Each side of a robot arm's shoulder casting is closed by a screwed cover. This part seals the joint against dust, oil mist and splashes. Positions are x from the base axis and z above the floor, in mm.

- The machined face follows this outline: radius 80 about (98, 440), radius 45 about (-18, 304) and (50, 304), and a hollow of radius 70 about (167, 303). The back edge bows out at radius 450; the other sides are straight tangents.
- The casting's wall is 6 wide, with 12 mm bosses at the screws. The cover's rim is 4 wide and lies along the wall's outer edge.
- M4 screws: (-4.8, 425.1), (-42.6, 275.1), (72.1, 273.1), (112.7, 357.6), (171.0, 442.1), (92.8, 512.8).
- A washer, 9 across and 0.8 thick, lies round each screw between the faces and sets the closed gap. It must not drop out while the cover is being fitted.
- Two per arm, 600 a year.

The joint closes to 0.8 mm, so I use 1 mm sheet, which is squeezed by a fifth. NBR withstands the oil mist, and a flat ring cut from sheet needs no mould.

The ring follows the machined face. Its outer edge is cut 0.3 mm inside the casting's edge, and its inner edge follows the 6 mm wall. That leaves a band 5.7 mm wide. The band is too narrow to go round a washer, so a 12.5 mm disc widens it at each screw, over the boss.

The cover's rim presses on 4 mm of the band. Rubber keeps its volume, so the squeezed part grows wider by 4 x 0.2 / 0.8 = 1 mm, about half of it outward, and some 0.2 mm of rubber shows past the casting's edge. The seal doesn't suffer. To hide the rubber, the outer edge would have to be cut 1 mm inside.

The holes are 8.2 mm for washers of 9 mm. The rubber grips each washer, so that gasket and washers go on together. ISO 7089 lets these washers be as small as 8.64 mm, and such a one would be loose in a hole of 8.7 mm and could drop out. A hole of 8.2 mm grips even the smallest washer by 0.4 mm. The washers then carry the screws' load, and however hard the fitter tightens, the rubber is squeezed no further.

CAD program (build123d, mm):

```python
"""Turret gasket. A washer in each hole takes the screw's load and limits the squeeze to a fifth.

Drawn flat: x is measured from the base axis, and y is the height above the floor.
"""

import math
from collections import namedtuple
from build123d import *

J2_AT = (98, 440)
CENTRE = (0, 0)
WALL = 6
WASHERS = {4: (9, 4.3, 0.8), 5: (10, 5.3, 1)}  # ISO 7089
TURRET_SIDE = [(*J2_AT, 80, 450), (-18, 304, 45), (50, 304, 45), (167, 303, -70)]
Cover = namedtuple("Cover", "side high bevel_high bevel_wide rim screws")
TURRET_COVER = Cover(TURRET_SIDE, 34, 14, 15, WALL, [(0, 0.4), (1, 0.62), (3, 0.45), (5, 0.85), (7, 0.28), (7, 0.77)])
SCREW_INSET = 7
SCREW_BOSS = 12
GASKET = 1
LIMITER_HOLE = WASHERS[4][0] - 0.8  # grips even the smallest washer, 8.64 across


def point(axis, level, at=CENTRE):
    u, v = at
    return Vector({"X": (level, u, v), "Y": (u, level, v), "Z": (u, v, level)}[axis[-1]])


def disc(d, at=CENTRE):
    return [(*at, d / 2)]


def grown(lobes, by):
    return [(u, v, *(r + by for r in radii)) for u, v, *radii in lobes]


def rim_edges(lobes):
    """The sides of an outline, each followed by the arc of the next lobe."""
    sides = []
    for a, b in zip(lobes, lobes[1:] + lobes[:1]):
        p, q = Vector(a[:2]), Vector(b[:2])
        span, along = (q - p).length, (q - p).normalized()
        out = Vector(along.Y, -along.X)
        if len(a) > 3:
            ra, rb = a[3] - a[2], a[3] - b[2]
            foot = (ra ** 2 - rb ** 2 + span ** 2) / (2 * span)
            centre = p + along * foot - out * math.sqrt(ra ** 2 - foot ** 2)
            m, n = (p - centre).normalized(), (q - centre).normalized()
            sides.append(Edge.make_three_point_arc(p + m * a[2], centre + (m + n).normalized() * a[3], q + n * b[2]))
        else:
            lean = (a[2] - b[2]) / span
            n = along * lean + out * math.sqrt(1 - lean ** 2)
            sides.append(Edge.make_line(p + n * a[2], q + n * b[2]))
    return [e for side, after in zip(sides, sides[1:] + sides[:1])
            for e in (side, Edge.make_tangent_arc(side @ 1, side % 1, after @ 0))]


def outline(lobes):
    if len(lobes) == 1:
        return Face(Wire.make_circle(lobes[0][2], Plane(origin=lobes[0][:2])))
    return Face(Wire(rim_edges(lobes)))


def cover_screws(cover, inset=SCREW_INSET):
    rim = rim_edges(grown(cover.side, -inset))
    return [tuple(rim[k] @ part)[:2] for k, part in cover.screws]


def prism(lobes, axis, start, end, taper=0, mode=Mode.ADD):
    """Extrudes an outline, or several, along an axis."""
    plane = {"X": Plane.YZ, "Y": Plane.XZ, "Z": Plane.XY}[axis[-1]]
    way = point(axis, end - start).normalized()
    sketches = [Pos(point(axis, start)) * (plane * outline(one)) for one in (lobes if isinstance(lobes[0], list) else [lobes])]
    extrude([s if s.normal_at().dot(way) > 0 else -s for s in sketches], abs(end - start), taper=taper, mode=mode)


def pierced(points, d, start, end):
    prism([disc(d, p) for p in points], "Z", start, end, mode=Mode.SUBTRACT)


cover = TURRET_COVER

with BuildPart() as gasket:
    prism(grown(cover.side, -0.3), "Z", 0, GASKET)
    prism(grown(cover.side, -cover.rim), "Z", 0, GASKET, mode=Mode.SUBTRACT)
    prism([disc(SCREW_BOSS + 0.5, p) for p in cover_screws(cover)], "Z", 0, GASKET)
    pierced(cover_screws(cover), LIMITER_HOLE, 0, GASKET)

result = gasket.part
```
